The stator core carries the magnetic field of a two-pole, 50 Hz motor round a rotor of 97.2 mm diameter, with an air gap of 0.3 to 0.5 mm a side, and passes a peak of 50 N m into the frame's 175 mm bore by its grip alone. It must hold 12 coils, each of 39 turns of two parallel 1.0 mm wires, four coils to a 380 V phase, with one coil side in each slot, a 0.25 mm liner, a channel-shaped wedge 0.5 mm thick and a copper fill below one half; the shields leave up to 169 mm of length between the coil ends, and 20,000 cores are wanted a year.

Twelve coils have 24 sides, hence 24 slots. Sheets of 0.5 mm electrical steel limit eddy currents; they are stamped and interlocked, and the back is ground to 175.06 mm for the press fit. The bore of 98 leaves a gap of 0.4 mm.

A phase of 156 turns needs 380 / (4.44 x 50 x 156 x 0.96) = 0.0114 Wb. Over a length of 160 mm that means a peak of about 0.73 T in the gap, and 0.73 x 12.8 / 5.8 = 1.6 T in teeth 5.8 mm wide. The 20.9 mm yoke carries half the flux at 1.7 T, so I would not make the stack shorter.

The teeth have parallel sides, so their flux density stays even, and the slots widen outwards to a round floor without corners that would crease the liner. Inside liner and wedge, 126 mm² remain for 61 mm² of copper, a fill of 49%. The slot mouths are 3.2 mm wide, so wires pass a few at a time.

The part in FreeCAD (millimetres):

```python
"""Stator core."""

from math import cos, radians, sin, tan
import FreeCAD as App
import Part
from FreeCAD import Vector

STATOR_PRESS = 0.06
CORE_X0 = 73
CORE_L = 160
STATOR_R = 87.5
BORE_R = 49
SLOTS, TOOTH_W, MOUTH_W, SLOT_R0, SLOT_R1 = 24, 5.8, 3.2, 50, 61.5  # R1: centre of the slot's round floor

X = Vector(1, 0, 0)


def slot(inset=0, start=SLOT_R0):
    """A round-floored slot between parallel teeth, pointing up."""
    half, tooth = radians(180 / SLOTS), TOOTH_W / 2 + inset
    r, w = SLOT_R1 * sin(half) - tooth, start * tan(half) - tooth / cos(half)
    u, v = r * cos(half), SLOT_R1 - r * sin(half)
    left, right = Vector(CORE_X0, -u, v), Vector(CORE_X0, u, v)
    sides = Part.makePolygon([left, Vector(CORE_X0, -w, start), Vector(CORE_X0, w, start), right])
    floor = Part.Arc(right, Vector(CORE_X0, 0, SLOT_R1 + r), left).toShape()
    return Part.Face(Part.Wire(sides.Edges + [floor]))


stock = 0

base = Vector(CORE_X0, 0, 0)
core = Part.makeCylinder(STATOR_R + STATOR_PRESS / 2 + stock, CORE_L, base, X)
core = core.cut(Part.makeCylinder(BORE_R, CORE_L, base, X))

mouth = Part.makeBox(CORE_L, MOUTH_W, 4, Vector(CORE_X0, -MOUTH_W / 2, BORE_R - 2))
opening = slot().extrude(X * CORE_L).fuse(mouth)
core = core.cut([opening.rotated(Vector(0, 0, 0), X, i * 360 / SLOTS) for i in range(SLOTS)])

result = core
Part.show(result)
```
